At each end of a transformer's outer winding, something must pass the clamping force from two wooden blocks into the turns and insulate the winding from the steel yoke. The winding is 192.2 mm inside and 217 mm outside, and its end lies 25 mm from the yoke. The blocks are 60 mm wide, stand opposite each other and fill what height is left. An inner winding of 180 mm outside diameter stands concentric with it, and oil must rise freely between the two. Everything is soaked in oil of up to 95 °C. With two ends on each of three coils, 1800 are needed a year.

Two blocks press on the winding at only two places, so a stiff ring has to spread their force round the turns. Laminated pressboard is stiff, insulates well and soaks up oil without harm.

The ring copies the winding's own face, 217 mm outside and 192.2 mm inside. Any narrower and the edge strips would be unsupported. Any wider inward and it would cover the oil duct, which is (192.2 - 180) / 2 = 6.1 mm wide.

It is 8 mm thick, which leaves 17 mm for the blocks. The ring is unbroken, so it has no weak place between them. Routing from sheet suits it: the shape is flat, needs no tool of its own, and a change of winding diameter costs only a new program.

The model, in CadQuery:

```python
"""End ring. On a heating winding."""

import cadquery as cq

HEATING_ID, HEATING_OD = 192.2, 217
RING_T = 8  # each winding has its own end rings, which leave the oil duct between them open

outer = HEATING_OD
inner = HEATING_ID
height = RING_T

result = cq.Workplane("XY").circle(outer / 2).circle(inner / 2).extrude(height)
```
